Rear end of a servo motor: it guides the sliding shaft bearing and carries the encoder. Datum: the seam with the frame, z = 0, rearward positive.

- Frame: bore 120 mm; M5 × 16 screws at (36, 59) and every 90°; 3 mm pin at (-57, -36), 6 proud. Flange sealant closes the seam all round.
- Bearing 47 × 14, z = -6 to 8, 264 N radial; a spring washer behind it gives 150 N at 1.5 mm height.
- Encoder: seat at z = 15.5, pilot 71.94 × 3, four M3 on 88 mm at 43° either side of X, 2 mm dowel at (-44, 0). A 35 mm coupling turns at z = 10 to 11.5.
- Connector box on +X: seat x = 64.5, M3 at y = 5.1 and 36.9, z = 6.4. Leads pass at y = 21, in a gap 17 wide up to z = 6.
- Inside, leads reach z = 5.3 between 10° and 35°. The potted stator fills 67.9 to 111.6 mm in diameter up to z = 2.4; the rotor's end ring turns up to z = -7.

Keep within 130 mm square. IP65, 90 °C; 10,000 a year.

The shape is a thin shell with a hub and many seats, so it is die-cast in A380 and turned on both sides. The 119.97 mm pilot centres it in the frame, and a 3.1 mm hole over the pin sets its angle, which keeps the box seat level with the frame's.

The bearing bore runs on to z = 9.5. That leaves exactly 1.5 mm behind the bearing for the spring washer. A 37 mm hole clears the coupling by 1 mm all round.

Seven ribs stiffen the roof; the eighth place, at 22°, stays empty for the leads. The roof's inside lies at z = 8, which the encoder's screw holes would pierce, so small bosses under them keep the holes blind. A groove round the 72 mm recess takes an O-ring.

The M5 heads sit in corner notches on 4 mm ears. The lead notch opens at the seam, so the bracket goes on over leads already laid.

The part in FreeCAD (millimetres):

```python
"""Rear bracket."""

import math
import FreeCAD as App
import Part
from FreeCAD import Vector

REAR_PILOT_PLAY = 0.03
H7 = 0.015  # seats of the main bearings
LEAD_IN = 0.5
STOCK = 0.5  # left on cast faces that are machined
DRAFT = 1.5
CORE_DRAFT = 2.5
PIN_DRAFT = 4
STEEP_DRAFT = 6
CAST_R = 1
GROOVE_W = 2
GROOVE_DEPTH = 1.2
CLEARANCE = {2.5: 2.9, 3: 3.4, 4: 4.5, 5: 5.5}
REAR_BEARING = (20, 47, 14)
REAR_SEAT_R = (REAR_BEARING[1] + H7) / 2
SQUARE, OVER_CORNERS, FLANGE_T = 130, 165, 12
HUB_WALL = 4
PILOT_H = 6
RIB_T = 3
FRAME_L, ARM_W, WAIST_D, ARM_R, WAIST_R = 110, 85, 131, 4, 5
TIE_X, TIE_Y = 36, 59  # four M5 in a pinwheel, at each end
STATOR_D = 120
BRACKET_PIN, BRACKET_PIN_PLACE, BRACKET_PIN_PROUD = (3, 12), (-57, -36), 6  # clocks the bracket, in the floor of one of its pockets, so that the box's seat is level
BRACKET_AT = FLANGE_T + FRAME_L
BRACKET_T, BRACKET_EDGE_R, EAR_T, NOTCH_R = 11, 2, 4, 6
SEAT_FOOT_D, SEAT_FOOT_TOP, SEAT_FOOT_R, ENCODER_D, SEAT_TOP = 100, 13, 1.5, 98, 15.5
BRACKET_ROOM_R, CEILING, BOSS_BOTTOM, BRACKET_RIB_BOTTOM = 57.1, 8, 5, 5.5
HUB_MOUTH, HUB_FLOOR, TAIL_HOLE_D = -PILOT_H, 9.5, 37
BRACKET_RIBS = range(67, 360, 45)
RECESS_D, RECESS_FLOOR = 72, 12
WINDOW_W, WINDOW_H, WINDOW_R, WINDOW_DEPTH = 17, 6, 3.5, 17  # for the phase leads: a notch each side of the seam, so that the bracket goes on over them
SEAT_THREAD, SEAT_DRILL, SEAT_BOSS_D = 6.5, 7.5, 7  # M3
RELIEF_INSET, RELIEF_FROM, RELIEF_SLANT, RELIEF_H = 2.3, 10, 23, 3  # they core out the arms from the joint face
BOX = 41
BOX_AT = 112.5
BOX_Y = 21
BOX_HOLES = 31.75
BOX_SEAT_CUT, BOX_SEAT_AT = 0.5, 91  # frame and bracket are both milled to one height over their bores
BOX_THREAD = 5
BOX_DRILL = 6
BOX_SEAT_X = SQUARE / 2 - BOX_SEAT_CUT
SCREW_CIRCLE = 88
MOUNT_ANGLE = 43
DOWEL_D = 2
DOWEL_DEPTH = 4.5

ORIGIN, X_DIR, Y_DIR, Z_DIR = Vector(0, 0, 0), Vector(1, 0, 0), Vector(0, 1, 0), Vector(0, 0, 1)


def polar(radius, angle):
    return radius * math.cos(math.radians(angle)), radius * math.sin(math.radians(angle))


def lean(depth, angle):
    """How far a wall with that draft moves over a depth."""
    return depth * math.tan(math.radians(angle))


def both_sides(angle):
    """Four angles, mirrored about X and Y."""
    return angle, 180 - angle, 180 + angle, 360 - angle


def square_pattern(side, x=0, y=0):
    return [(x + u * side / 2, y + v * side / 2) for u, v in ((1, 1), (-1, 1), (-1, -1), (1, -1))]


TIE_HOLES = [(TIE_X, TIE_Y), (-TIE_Y, TIE_X), (-TIE_X, -TIE_Y), (TIE_Y, -TIE_X)]
ENCODER_HOLES = [polar(SCREW_CIRCLE / 2, a) for a in both_sides(MOUNT_ANGLE)]
DOWEL = (-SCREW_CIRCLE / 2, 0)
BOX_SCREWS = square_pattern(BOX_HOLES, BOX_Y, BOX_AT)  # (Y, Z)
BRACKET_BOX_HOLES = [(y, z - BRACKET_AT) for y, z in BOX_SCREWS if z > BRACKET_AT]


def edge(points):
    """A line through two points or an arc through three."""
    return (Part.Arc if len(points) == 3 else Part.LineSegment)(*points).toShape()


def outline(corners, z=0, up=Y_DIR, inset=0):
    """A wire through the corners; a third number rounds a corner. Only a convex, rounded outline can be inset."""
    points = [Vector(c[0], 0, z) + up * c[1] for c in corners]
    count = len(points)
    bends = []
    for i, p in enumerate(points):
        radius = corners[i][2] if len(corners[i]) > 2 else 0
        if not radius:
            bends.append([p])
            continue
        back = (points[i - 1] - p).normalize()
        ahead = (points[(i + 1) % count] - p).normalize()
        middle = (back + ahead).normalize()
        half = back.getAngle(ahead) / 2
        r = radius - inset
        centre = p + middle * (radius / math.sin(half))
        tip = centre - middle * (r / math.sin(half))
        bends.append([tip + back * (r / math.tan(half)), centre - middle * r, tip + ahead * (r / math.tan(half))])
    edges = []
    for i, bend in enumerate(bends):
        if len(bend) == 3:
            edges.append(edge(bend))
        edges.append(edge([bend[-1], bends[(i + 1) % count][0]]))
    return Part.Wire(edges)


def drafted(corners, z, height, angle):
    """A prism that goes up from z and narrows by the draft."""
    return Part.makeLoft([outline(corners, z), outline(corners, z + height, inset=lean(height, angle))], True, True)


def section(corners):
    """Half of a round piece, to be revolved about Z."""
    return Part.Face(outline(corners, up=Z_DIR))


def blind_hole(diameter, depth, drill=None, drill_depth=None):
    """A drilled hole that goes down from z = 0, tapped to a depth if a smaller drill is given."""
    r, end = (drill or diameter) / 2, drill_depth or depth
    step = [(diameter / 2, -depth), (r, -depth)] if drill else []
    return section([(0, 1), (diameter / 2, 1), *step, (r, -end), (0, -end - lean(r, 20))]).revolve(ORIGIN, Z_DIR, 360)


def core_pin(corners, z, depth):
    """What a die's pin or blade keeps free in a casting, going up from z."""
    pin = drafted(corners, z, depth, PIN_DRAFT)
    return pin.makeFillet(0.8, [e for e in pin.Edges if e.CenterOfMass.z > z + depth - 0.01])


def tap_drill(thread):
    return {2.5: 2.05, 3: 2.5, 4: 3.3, 5: 4.2, 6: 5, 8: 6.8}[thread]


def tapped_hole(thread, depth, drill_depth):
    return blind_hole(thread, depth, tap_drill(thread), drill_depth)


def frame_outline(z=0, inset=0):
    side, arm, waist = SQUARE / 2 - inset, ARM_W / 2 - inset, WAIST_D / 2 - inset
    r, hollow = ARM_R - inset, WAIST_R + inset
    hollow_y = arm + hollow
    hollow_x = math.sqrt((waist + hollow) ** 2 - hollow_y ** 2)
    a = math.degrees(math.atan2(hollow_y, hollow_x))

    def line(*ends):
        return [Vector(x, y, z) for x, y in ends]

    def arc(x, y, radius, start, end):
        return [Vector(x, y, z) + Vector(*polar(radius, t), 0) for t in (start, (start + end) / 2, end)]

    quarter = [
        line((side, r - arm), (side, arm - r)),
        arc(side - r, arm - r, r, 0, 90),
        line((side - r, arm), (hollow_x, arm)),
        arc(hollow_x, hollow_y, hollow, 270, 180 + a),
        arc(0, 0, waist, a, 90 - a),
        arc(hollow_y, hollow_x, hollow, 270 - a, 180),
        line((arm, hollow_x), (arm, side - r)),
        arc(arm - r, side - r, r, 0, 90),
    ]
    edges = []
    for turn in range(0, 360, 90):
        rotation = App.Rotation(Z_DIR, turn)
        edges += [edge([rotation.multVec(p) for p in points]) for points in quarter]
    return Part.Wire(edges)


def box_seat(seam):
    """What is milled from the side of frame and bracket, whose seam lies at that height."""
    return Part.makeBox(2, SQUARE, 2 * BOX, Vector(BOX_SEAT_X, -SQUARE / 2, seam + BOX_SEAT_AT - BRACKET_AT))


def lead_notch(end, way):
    """A notch in the box's seat that is open one way along Z and ends at that height."""
    corner = Vector(BOX_SEAT_X - WINDOW_DEPTH, BOX_Y - WINDOW_W / 2, end + (way - 1) * 2 * WINDOW_H)
    notch = Part.makeBox(WINDOW_DEPTH, WINDOW_W, 4 * WINDOW_H, corner)
    return notch.makeFillet(WINDOW_R, [e for e in notch.Edges if e.BoundBox.XLength > WINDOW_DEPTH - 0.01])


BRACKET_PILOT_R = (STATOR_D - REAR_PILOT_PLAY) / 2
BRACKET_PILOT = [(BRACKET_PILOT_R, 0), (BRACKET_PILOT_R, LEAD_IN - PILOT_H), (BRACKET_PILOT_R - LEAD_IN, -PILOT_H)]
BRACKET_PIN_HOLE = (BRACKET_PIN[0] + 0.1, BRACKET_PIN_PROUD + LEAD_IN)
BRACKET_HUB_BORE = [(REAR_SEAT_R + LEAD_IN, HUB_MOUTH), (REAR_SEAT_R, HUB_MOUTH + LEAD_IN), (REAR_SEAT_R, HUB_FLOOR), (TAIL_HOLE_D / 2, HUB_FLOOR)]
BRACKET_RECESS = [(RECESS_D / 2 + GROOVE_W, SEAT_TOP), (RECESS_D / 2 + GROOVE_W, SEAT_TOP - GROOVE_DEPTH), (RECESS_D / 2 + 0.3, SEAT_TOP - GROOVE_DEPTH),
                  (RECESS_D / 2, SEAT_TOP - GROOVE_DEPTH - 0.3), (RECESS_D / 2, RECESS_FLOOR), (TAIL_HOLE_D / 2, RECESS_FLOOR)]


def bracket_casting():
    front, top, pilot_end, mouth = -STOCK, SEAT_TOP + STOCK, -PILOT_H - STOCK, HUB_MOUTH - STOCK
    pilot_r, hub_r, seat_r, floor = STATOR_D / 2 + STOCK, REAR_SEAT_R + HUB_WALL, REAR_SEAT_R - STOCK / 2, HUB_FLOOR - STOCK
    casting = Part.makeLoft([frame_outline(front), frame_outline(BRACKET_T, lean(BRACKET_T - front, DRAFT))], True, True)
    casting = casting.makeFillet(BRACKET_EDGE_R, [e for e in casting.Edges if e.CenterOfMass.z > BRACKET_T - 0.01])

    # notches for the screw heads
    centre = (TIE_X - NOTCH_R + STOCK + 2 * NOTCH_R, TIE_Y - NOTCH_R + STOCK + 2 * NOTCH_R)
    notch = drafted([(x, y, NOTCH_R - STOCK) for x, y in square_pattern(4 * NOTCH_R, *centre)], EAR_T, BRACKET_T, -3.5)
    casting = casting.cut([notch.rotated(ORIGIN, Z_DIR, 90 * quarter) for quarter in range(4)])
    casting = casting.cut(Part.makeCylinder(BRACKET_ROOM_R + 2, 40, Vector(0, 0, -20)))

    body = section([
        (TAIL_HOLE_D / 2 - STOCK - 0.4, floor), (seat_r - lean(floor - mouth, CORE_DRAFT), floor, 0.8), (seat_r, mouth), (hub_r, mouth),
        (hub_r + lean(CEILING - mouth, CORE_DRAFT), CEILING, 2 * CAST_R), (BRACKET_ROOM_R, CEILING, CAST_R), (BRACKET_ROOM_R + lean(CEILING - pilot_end, 2), pilot_end),
        (pilot_r, pilot_end), (pilot_r + 0.3, front, 0.8), (pilot_r + 1.5, front), (pilot_r + 1.5, BRACKET_T),
        (SEAT_FOOT_D / 2 + 0.2, BRACKET_T, SEAT_FOOT_R), (SEAT_FOOT_D / 2, SEAT_FOOT_TOP), (ENCODER_D / 2, SEAT_FOOT_TOP, 0.6), (ENCODER_D / 2 - 0.2, top),
        (RECESS_D / 2 - STOCK / 2, top), (RECESS_D / 2 - STOCK - 0.2, RECESS_FLOOR + STOCK, 0.8), (TAIL_HOLE_D / 2 - STOCK, RECESS_FLOOR + STOCK)])
    casting = casting.fuse(body.revolve(ORIGIN, Z_DIR, 360)).removeSplitter()

    # bosses for the encoder's screws
    boss_h = CEILING + 1 - BOSS_BOTTOM
    bosses = [Part.makeCone(SEAT_BOSS_D / 2 - lean(boss_h, STEEP_DRAFT), SEAT_BOSS_D / 2, boss_h, Vector(x, y, BOSS_BOTTOM)) for x, y in ENCODER_HOLES]
    casting = casting.multiFuse(bosses).removeSplitter()
    casting = casting.makeFillet(0.8, [e for e in casting.Edges if abs(e.CenterOfMass.z - CEILING) < 0.01 and e.Length < math.pi * SEAT_BOSS_D])

    # ribs, clear of the phase leads
    rib_top, rib_x, wide = CEILING + 1, hub_r - 1, (RIB_T + 1) / 2
    narrow = wide - lean(rib_top - BRACKET_RIB_BOTTOM, STEEP_DRAFT)
    profile = [Vector(rib_x, y, z) for y, z in ((-wide, rib_top), (-narrow, BRACKET_RIB_BOTTOM), (narrow, BRACKET_RIB_BOTTOM), (wide, rib_top))]
    rib = Part.Face(Part.makePolygon(profile + profile[:1])).extrude(Vector(BRACKET_ROOM_R - hub_r + 2, 0, 0))
    casting = casting.multiFuse([rib.rotated(ORIGIN, Z_DIR, a) for a in BRACKET_RIBS]).removeSplitter()

    def at_rib_root(e):
        c = e.CenterOfMass
        if not BRACKET_RIB_BOTTOM + 0.01 < c.z < CEILING + 0.01:
            return False
        radius, angle = math.hypot(c.x, c.y), math.degrees(math.atan2(c.y, c.x))
        places = [polar(radius, angle - a) for a in BRACKET_RIBS]
        return any(hub_r < along < BRACKET_ROOM_R + 0.5 and abs(across) < wide + 0.1 for along, across in places)

    casting = casting.makeFillet(0.8, [e for e in casting.Edges if at_rib_root(e)])

    x, reach, notch_y = SQUARE / 2 - RELIEF_INSET, ARM_W / 2 - RELIEF_INSET, BOX_Y + WINDOW_W / 2
    across = lambda y: [(x, y), (x - lean(y - RELIEF_FROM, RELIEF_SLANT), y)]
    wedge = lambda y: [(x, RELIEF_FROM), *across(y)]
    parted = wedge(notch_y - 1), across(notch_y + RELIEF_INSET)[::-1] + across(reach)  # under the box, a bridge keeps the leads' notch shut
    pockets = []
    for corners, way, turns in ((wedge(TIE_X - NOTCH_R), -1, range(0, 360, 90)), (wedge(reach), 1, range(90, 360, 90)), *[(part, 1, [0]) for part in parted]):
        pocket = core_pin([(u, way * v, 1.2) for u, v in corners], front, RELIEF_H - front)
        pockets += [pocket.rotated(ORIGIN, Z_DIR, a) for a in turns]
    return casting.cut(pockets).removeSplitter()


far, under, over = OVER_CORNERS / 2, HUB_MOUTH - 2, SEAT_TOP + 2
bracket = bracket_casting()
turning = section([(0, under), (far, under), (far, 0), *BRACKET_PILOT, *BRACKET_HUB_BORE, *BRACKET_RECESS[::-1], (far, SEAT_TOP), (far, over), (0, over)])
bracket = bracket.cut(turning.revolve(ORIGIN, Z_DIR, 360))
bracket = bracket.cut(box_seat(0)).cut(lead_notch(WINDOW_H, -1))

holes = [Part.makeCylinder(CLEARANCE[5] / 2, over - under, Vector(x, y, under)) for x, y in TIE_HOLES]
seat_hole, box_hole, dowel_hole = tapped_hole(3, SEAT_THREAD, SEAT_DRILL), tapped_hole(3, BOX_THREAD, BOX_DRILL), blind_hole(DOWEL_D + 0.1, DOWEL_DEPTH)
holes += [seat_hole.translated(Vector(x, y, SEAT_TOP)) for x, y in ENCODER_HOLES]
holes.append(dowel_hole.translated(Vector(*DOWEL, SEAT_TOP)))
holes += [box_hole.rotated(ORIGIN, Y_DIR, 90).translated(Vector(BOX_SEAT_X, y, z)) for y, z in BRACKET_BOX_HOLES]
pin_hole = blind_hole(*BRACKET_PIN_HOLE)
holes.append(pin_hole.rotated(ORIGIN, X_DIR, 180).translated(Vector(*BRACKET_PIN_PLACE, 0)))
bracket = bracket.cut(holes).removeSplitter()

result = bracket
Part.show(result)
```
